- The hinge pin of a small locker door. It must not be removable from outside the shut locker.
- Datum: top of the locker floor, z = 0, upward.
- Holes in line, all 6.6 mm before an 80 µm coat: floor plate z = −1 to 0; door ears z = 1.6–3.6 and 304.4–306.4; head plate z = 308–309.
- A nylon washer, 6.4 mm bore, fills z = 0–1.6.
- A fixed flange at z = 357.5 closes the space above. The space below the floor is open and within reach.
- Pushed up from below, the pin must stay in every hole.
- Load: 50 N at the door's edge; pushed past its open stop, the door puts about 310 N on the pin.
- 1,200 a year, dry indoors.

A single 6 mm rod through all four holes keeps both ears on one axis and needs no head. It is 362 mm long and runs from z = −7 to 355. The flange above stops it after 2.5 mm of upward push, and its lower end is then still 3.5 mm below the floor plate.

Downward, a 5 mm DIN 6799 clip holds it. The groove starts 11 mm from the lower end, which puts the clip inside the locker, 0.4 mm above the lower ear. The 2.5 mm of lift also gives room to fit the clip.

Strength is no issue: even if one ear takes the whole 310 N, the shear is 310 / 28 mm² = 11 MPa. So I take free-cutting 11SMnPb30, turned from bar and zinc plated, with 0.5 mm chamfers to lead it through the holes.

The model, in FreeCAD:

```python
"""Locker pin. Its lower end is at z = 0 here, which is z = -7 from the locker floor's top; LOCKER_Z, CEILING and LOCKER_PIN_Z are heights above the ground."""

import FreeCAD as App
import Part
from FreeCAD import Vector

H = 1400
WALL, THIN, LEAF = 1.5, 1, 2  # sheet thicknesses; every bend has an inside radius of one thickness
FOOT_H = 12
CEILING = FOOT_H + H - WALL
LOCKER_Z = 1052
LOCKER_PIN_D = 6
NYLON_T = 1.6
LOCKER_PIN_TAIL, LOCKER_PIN_PLAY = 6, 2.5  # below the locker's floor, and under the top flange of its head
LOCKER_PIN_Z = LOCKER_Z - THIN - LOCKER_PIN_TAIL  # one rod through both ears
LOCKER_PIN_L = CEILING - THIN - LOCKER_PIN_PLAY - LOCKER_PIN_Z  # that flange stops it upward, and a clip inside the locker downward
LOCKER_GROOVE = (LOCKER_Z + NYLON_T + LEAF + 0.4 - LOCKER_PIN_Z, 5, 0.75)  # start, diameter, width for a DIN 6799 5 clip


def groove(z, d, width):
    """The ring that turns a groove of root diameter d from z upward."""
    base = Vector(0, 0, z)
    return Part.makeCylinder(d, width, base).cut(Part.makeCylinder(d / 2, width, base))


pin = Part.makeCylinder(LOCKER_PIN_D / 2, LOCKER_PIN_L)
pin = pin.makeChamfer(0.5, [e for e in pin.Edges if isinstance(e.Curve, Part.Circle)])
result = pin.cut(groove(*LOCKER_GROOVE))
Part.show(result)
```
